Two tapered roller bearings on the input shaft of a milling head need their inner rings held a set distance apart, so that a locknut can clamp the stack and leave 0.01 to 0.02 mm of preload. The facing rings are 22 mm apart, give or take the tolerances of each head. With the lower ring's face as datum, the shaft is 25 mm thick up to 2 mm, widens evenly to 30 mm at 9 mm, and stays so. The lower face is 32 mm across outside and the upper one 37 mm. A fixed bore surrounds the space, 42 mm wide up to 19.5 mm, and grease must pass through it. The piece turns with the shaft at up to 4,000 rpm. One goes in each of 1,000 heads a year.

Preload of a hundredth of a millimetre cannot come from stacked tolerances. So this piece is made to be ground to length, after the fitter has measured the head's own stack. That asks for two plain, parallel end faces, and for length to spare. A piece 22 mm long, just the nominal gap, would have none, while the width tolerances of the bearings alone can ask for some tenths more, and too short a piece lets the locknut overload them. So the blank is 23 mm long, with the extra millimetre at the upper end, where it is ground off to suit the head.

I turn it from C45 tube. The bore follows the shaft: 25.1 mm at the bottom, a cone, then 30.1 mm. The cone starts 1 mm lower than the shaft's own, which keeps the two cones apart, so only the end faces carry load.

The wall is 2.8 mm throughout, measured square to the axis (2.6 mm straight through the cone), which makes the outside 30.7 mm at the lower end and 35.7 mm at the upper. Both ends lie within the bearing rings' faces and clear of the cages. At least 3 mm stays open all round for grease.

CAD program (build123d, mm):

```python
"""Inner spacer."""

from build123d import *

UPPER_BORE = 30  # bearing 32006
LOWER_BORE, LOWER_W = 25, 15  # bearing 32005
SHIM_T = 1.5
GEAR_BACK = 32.5
SHIM_Z = GEAR_BACK + SHIM_T
LOWER_SEAT = SHIM_Z + LOWER_W
UPPER_SEAT = 71
SPACER_L, SPACER_WALL, SPACER_PLAY, SWELL_FROM, SWELL_TO = UPPER_SEAT - LOWER_SEAT, 2.8, 0.1, 2, 9
SPACER_STOCK = 1  # on the upper end, ground off to suit the head


def half_section(*points):
    """Half section of a turned piece from (diameter, z) corners; a third number rounds the corner."""
    section = Face(Wire.make_polygon([(d / 2, 0, z) for d, z, *_ in points]))
    for d, z, radius in (point for point in points if len(point) == 3):
        section = section.fillet_2d(radius, [section.vertices().sort_by_distance((d / 2, 0, z))[0]])
    return section


def inner_spacer_outlines():
    """Inside and outside, from the top. It follows the shaft, and is ground to length at assembly to set the preload."""
    small, large = LOWER_BORE + SPACER_PLAY, UPPER_BORE + SPACER_PLAY
    inside = [(large, SPACER_L + SPACER_STOCK), (large, SWELL_TO - 1), (small, SWELL_FROM - 1), (small, 0)]
    return inside, [(d + 2 * SPACER_WALL, z) for d, z in inside]


inside, outside = inner_spacer_outlines()
with BuildPart() as spacer:
    revolve(half_section(*inside, *outside[::-1]), Axis.Z)

result = spacer.part
```
